Design the foot for a bench-top tomato slicer. It goes on the end of a cast aluminium leg, which is hollow, 12.6 mm outside and 8.5 mm inside at the tip, and widens outside by 1.2° a side going up. The leg is free for 29 mm before it meets the base's rim. Its tip must stand 7 mm above the bench.

With a cook leaning on the slicer, one foot carries up to 75 N. It must grip a smooth, wet bench without marking it, and live with water, tomato juice and kitchen oil. It should go on by hand and stay on when the slicer is lifted. Each slicer has four, so we need 32,000 a year.

Oil and water point to NBR rubber, compression moulded as a plain cup that stretches over the leg. The bore is 12.1 mm at its floor and 12.9 mm at the mouth. It follows the leg's taper and stays about 0.5 mm tight all the way, so nothing else has to hold it.

The cup is 27 mm high and grips 20 mm of leg, which leaves 9 mm free below the rim. Below the leg the rubber is 7 mm thick at the centre and about 6 mm under the tip's ring. Spread over the tip's ring, 75 N is only 75/68 = 1.1 MPa.

The bottom edge is rounded at 8.5 mm, which makes the underside almost a dome. It has no sharp corner to catch when the slicer is slid, but its grip on a wet bench has to be tested. The wall thins to about 2.3 mm near the top, then swells to a bead 18.4 mm across. The bead thickens the edge that fingers pull on.

CAD program (CadQuery, mm):

```python
"""Foot."""

import cadquery as cq

LEG_D, LEG_Z = 12.6, 7
FOOT_D, FOOT_H, FOOT_WAIST, FOOT_BEAD = 20, 27, 17.4, 18.4
FOOT_BORE = LEG_D - 0.5  # stretched over the leg


def outline(corners):
    """A sketch from corners (x, y, radius)."""
    points = [c[:2] for c in corners]
    sketch = cq.Sketch().polygon(points + points[:1])
    for x, y, radius in corners:
        if radius:
            sketch = sketch.vertices(cq.selectors.NearestToPointSelector((x, y, 0))).fillet(radius).reset()
    return sketch


foot = (
    cq.Workplane("XZ")
    .placeSketch(outline([(0, 0, 0), (FOOT_D / 2 + 0.3, 0, 8.5), (FOOT_WAIST / 2, FOOT_H - 3, 1), (FOOT_BEAD / 2, FOOT_H - 2, 1),
                          (FOOT_BEAD / 2, FOOT_H, 1), (FOOT_BORE / 2 + 0.4, FOOT_H, 0.5), (FOOT_BORE / 2, LEG_Z, 0), (0, LEG_Z, 0)]))
    .revolve(360, (0, 0, 0), (0, 1, 0))
)

result = foot
```
